This housing of a small air gripper is also its cylinder. Distances run rearward from the finger pivots, which lie 12.5 mm either side of the bore axis.

- Two fingers, 9.54 mm wide, turn on 3.5 × 21.8 mm pins and reach back to 4.4 mm.
- The 9 mm rod head reaches back to 7.2 mm.
- A 6 × 9 × 2 lip seal starts at 8.5; a 12.03 mm bush fills 10.7 to 14.7.
- The seal of the 15.95 mm piston sweeps 18.3 to 25.3.
- The end cap (15.95 mm plug, 17.9 mm flange) rests on an 18 × 1 DIN 472 ring at 31.2.
- M4 mounting pairs: both broad sides, 25 apart at 12.0; one narrow side, 14 apart at 17.0; rear, on a 14 × 25 diagonal.
- Two M5 air fittings, and two 4 mm slide-in switches.

Air is 7 bar, proof 10.5. The section must pass 25 × 40 mm. We need 2,000 a year.

The switches need undercut grooves along the body, so I extrude the section in 6063-T6 with a groove in each narrow side. A year's bodies use about 90 m of bar, with 2.5 mm for each saw cut. Each is sawn to 42.5 mm; the section is 22 × 36 mm.

A milled slot 9.6 mm wide and 15 mm deep leaves 6.2 mm cheeks to carry the pivot pins. M2.5 threads from the narrow sides meet each pin twice, for set screws.

Recess, seal pocket, bush seat, 16 mm bore and cap seat share one axis. All but the front recess can be bored from the rear. The cap seat is 18 mm, wider than the bore, so the seals pass the ring groove without touching it. Hard anodising gives the piston a surface to run on. Under the switch grooves the wall is 2.8 mm, and proof pressure puts only 1.05 × 8 / 2.8 = 3.0 MPa in it.

The ports straddle one groove. Their 1.2 mm drillings enter the bore at 16.4 and 26.7 mm behind the pivots, outside the piston seal's sweep.

The model, in build123d:

```python
"""Body. x runs rearward from the front face, with the finger pivots at x = 8.8; y runs along the pivot pins and z across the fingers, both from the bore axis."""

from math import radians, tan
from build123d import *

M2_5 = (2.5, 0.45, 2.05)
M4 = (4, 0.7, 3.3)
M5 = (5, 0.8, 4.2)
TAP_LEAD = 1.5  # pitches by which a bottoming tap (form E) goes past the full thread
TAP_RUNOUT = 1.5  # pitches of drilled hole under the tap
BODY_L, BODY_W, BODY_H = 42.5, 22, 36
EDGE_R = 0.3
SLOT_W, SLOT_DEPTH = 9.6, 15
GROOVE_W = 3.3
SWITCH_D, SWITCH_DEPTH = 4.2, 5.1  # seat for a 4 mm C-slot switch in each narrow side, one for open and one for closed
PIVOT_X, PIVOT_Z = 8.8, 12.5
PIVOT_HOLE, PIVOT_CSK = 3.52, 4.4
SET_Y, SET_CSK = 8.5, 3.5
MOUNT_Y, MOUNT_Z, MOUNT_CSK = 7, 12.5, 4.9
SIDE_MOUNT_X, TOP_MOUNT_X = 20.8, 25.8
SIDE_THREAD, END_THREAD = 6, 7  # full thread in the broad faces, and in top and rear
PORTS = ((26.4, -6), (35.5, 6))  # x and y of the M5 air ports (ISO 16030) beside the lower groove: close, open
PORT_THREAD, PORT_CSK = 5.5, 5.4  # full thread
ORIFICE_D, ORIFICE_SHIFT = 1.2, 1.2  # the front drilling lies ahead of its port's axis, clear of the piston's land
ORIFICES = ((PORTS[0][0] - ORIFICE_SHIFT, PORTS[0][1]), PORTS[1])
BORE_D, BORE_X = 16, 23.2  # the bore and its floor
BORE_LEAD = 0.4  # 30 degree lead-in for the seals
RECESS_D, RECESS_X = 9.4, 16.5  # room for the rod head
ROD_HOLE = 6.3  # the rod passes clear of the body
ROD_SEAL_D, ROD_SEAL_W, ROD_SEAL_X = 9, 2, 17.3  # lip seal 6 x 9 x 2, in a pocket that is open to the bore
SEAL_FLOAT = 0.2  # its pocket is this much deeper than the lip seal
BUSH_SEAT = 12
SEAT_D, SEAT_X = 18, 38.9  # counterbore for the cap's flange
RING_D = 19
RING_GROOVE_W = 1.1
RING_LIP = 1.5
LEAD = 0.3  # lead-in chamfer
BUSH_X = ROD_SEAL_X + ROD_SEAL_W + SEAL_FLOAT


def tapped_depth(thread, depth):
    """Depth of the tap's tip for a full thread of that depth."""
    return depth + TAP_LEAD * thread[1]


def drilled_depth(thread, depth):
    """Depth of the flat-bottomed tap drill under a blind thread."""
    return round(tapped_depth(thread, depth) + TAP_RUNOUT * thread[1], 2)


def lead_length(radial):
    """Length of a 30 degree lead-in."""
    return radial / tan(radians(30))


def half_section(*points):
    """Section of a round piece from (radius, z) corners, to revolve about z."""
    with BuildSketch(Plane.XZ) as section:
        with BuildLine():
            Polyline(*points, close=True)
        make_face()
    return section.sketch


def blind_thread(thread, depth, countersink):
    """The room of a countersunk blind thread, down from z = 0."""
    major, core = thread[0] / 2, thread[2] / 2
    tapped, drilled = tapped_depth(thread, depth), drilled_depth(thread, depth)
    with BuildPart() as room:
        revolve(half_section((0, 0), (countersink / 2, 0), (major, major - countersink / 2), (major, -tapped), (core, -tapped),
                             (core, -drilled), (0, -drilled)), Axis.Z)
    return room.part


def body_section():
    """The extruded section with its two switch grooves, in y and z."""
    with BuildSketch() as section:
        Rectangle(BODY_W, BODY_H)
        with PolarLocations(BODY_H / 2 - SWITCH_DEPTH, 2, start_angle=90):
            Rectangle(SWITCH_DEPTH, GROOVE_W, align=(Align.MIN, Align.CENTER), mode=Mode.SUBTRACT)
            Circle(SWITCH_D / 2, mode=Mode.SUBTRACT)
        by_height = section.vertices().group_by(Axis.Y)
        fillet(by_height[0] + by_height[-1], EDGE_R)
    return section.sketch


top, side = BODY_H / 2, BODY_W / 2
side_thread = blind_thread(M4, SIDE_THREAD, MOUNT_CSK)
end_thread = blind_thread(M4, END_THREAD, MOUNT_CSK)
port = blind_thread(M5, PORT_THREAD, PORT_CSK)
hole, pocket, bush, bore, seat = ROD_HOLE / 2, ROD_SEAL_D / 2, BUSH_SEAT / 2, BORE_D / 2, SEAT_D / 2
ring_back = BODY_L - RING_LIP
with BuildPart() as body:
    extrude(Plane.YZ * body_section(), BODY_L)
    # Slot for the fingers
    Box(SLOT_DEPTH, SLOT_W, BODY_H, align=(Align.MIN, Align.CENTER, Align.CENTER), mode=Mode.SUBTRACT)
    # Head recess, rod hole, seal pocket, bush seat, bore, cap seat and ring groove
    with BuildSketch(Plane.XY):
        with BuildLine():
            Polyline((SLOT_DEPTH, 0), (SLOT_DEPTH, RECESS_D / 2), (RECESS_X, RECESS_D / 2), (RECESS_X, hole + LEAD),
                     (RECESS_X + LEAD, hole), (ROD_SEAL_X, hole), (ROD_SEAL_X, pocket), (BUSH_X - lead_length(LEAD), pocket),
                     (BUSH_X, pocket + LEAD), (BUSH_X, bush), (BORE_X - LEAD, bush), (BORE_X, bush + LEAD),
                     (BORE_X, bore), (SEAT_X - lead_length(BORE_LEAD), bore),
                     (SEAT_X, bore + BORE_LEAD), (SEAT_X, seat), (ring_back - RING_GROOVE_W, seat),
                     (ring_back - RING_GROOVE_W, RING_D / 2), (ring_back, RING_D / 2), (ring_back, seat), (BODY_L - LEAD, seat),
                     (BODY_L, seat + LEAD), (BODY_L, 0), close=True)
        make_face()
    revolve(axis=Axis.X, mode=Mode.SUBTRACT)
    # Pivot holes and mounting threads in both broad faces
    for face in (Plane.XZ.offset(side), Plane.XZ.reverse().offset(side)):
        with Locations(face):
            with Locations((PIVOT_X, PIVOT_Z), (PIVOT_X, -PIVOT_Z)):
                CounterSinkHole(PIVOT_HOLE / 2, PIVOT_CSK / 2, side, 90)
            with Locations((SIDE_MOUNT_X, MOUNT_Z), (SIDE_MOUNT_X, -MOUNT_Z)):
                add(side_thread, mode=Mode.SUBTRACT)
    # Set screw threads in both narrow sides
    upper, under = Plane.XY.offset(top), Plane.XY.reverse().offset(top)
    with Locations(upper, under):
        with Locations((PIVOT_X, SET_Y), (PIVOT_X, -SET_Y)):
            CounterSinkHole(M2_5[0] / 2, SET_CSK / 2, top - PIVOT_Z, 90)
    # Mounting threads astride the groove
    with Locations(upper):
        with Locations((TOP_MOUNT_X, MOUNT_Y), (TOP_MOUNT_X, -MOUNT_Y)):
            add(end_thread, mode=Mode.SUBTRACT)
    # Rear mounting threads, on a diagonal to clear port and groove
    with Locations(Plane.YZ.offset(BODY_L)):
        with Locations((MOUNT_Y, MOUNT_Z), (-MOUNT_Y, -MOUNT_Z)):
            add(end_thread, mode=Mode.SUBTRACT)
    # Air ports, each with a drilling into one end of the bore
    with Locations(under):
        with Locations(*[(x, -y) for x, y in PORTS]):
            add(port, mode=Mode.SUBTRACT)
        with Locations(*[(x, -y) for x, y in ORIFICES]):
            Hole(ORIFICE_D / 2, top)

result = body.part
```
